- Keeps a rack from wandering on the load deck of a driverless vehicle. There are two pins, 676 mm apart; yearly need 400.
- The rack comes down over them: flat underside, open 24 mm holes at the same spacing.
- Height above the deck: at most 12 mm, because the vehicle also drives under standing racks.
- The deck is 30 mm aluminium, solid at this place. Nothing may come through its underside.
- The pin must guide a rack that arrives a few millimetres off.
- One pin may take the whole braking force of a 1,000 kg rack at 0.85 m/s²: 850 N sideways.
- It gets scraped by steel, so a coating would not last.
- Replaceable from above with an ordinary spanner.

Scraping by steel rules out a plated finish, so the pin is stainless. Starting from 17.46 mm hexagon bar gives flats for an 11/16 in spanner without milling, and the rest is turned.

The head stands 10 mm high. Over its corners it measures 20.2 mm, which leaves 1.9 mm all round in the rack's hole. A 45° cone narrows the top to 14 mm, so a rack up to 5 mm off still finds its way down.

An M12 stud, 20 mm long, leaves 10 mm of deck for the drill's run-out. Under the head a 9.4 mm neck lets the thread run out and the head sit flat.

If the head's seat gave no help at all, 850 N at 7 mm height would bend the foot of the neck, 4 mm down, with 9.4 N m, or 115 MPa.

The model, in CadQuery:

```python
"""Locating pin."""

import math

import cadquery as cq

pin_af, pin_h = 17.462, 10  # hexagon head
pin_thread = 20  # its M12 stud


def turned(*points):
    """A solid of revolution about z from (diameter, z) points."""
    return (
        cq.Workplane("XZ")
        .polyline([(d / 2, z) for d, z in points])
        .close()
        .revolve(360, (0, 0), (0, 1))
    )


pin = (
    cq.Workplane("XY")
    .polygon(6, pin_af / math.cos(math.pi / 6))
    .extrude(pin_h)
    .intersect(turned((0, 0), (22, 0), (22, pin_h - 4), (14, pin_h), (0, pin_h)))
    .union(turned((0, 0), (9.4, 0), (9.4, -4), (12, -4), (12, 1.3 - pin_thread), (9.4, -pin_thread), (0, -pin_thread)))
)

result = pin
```
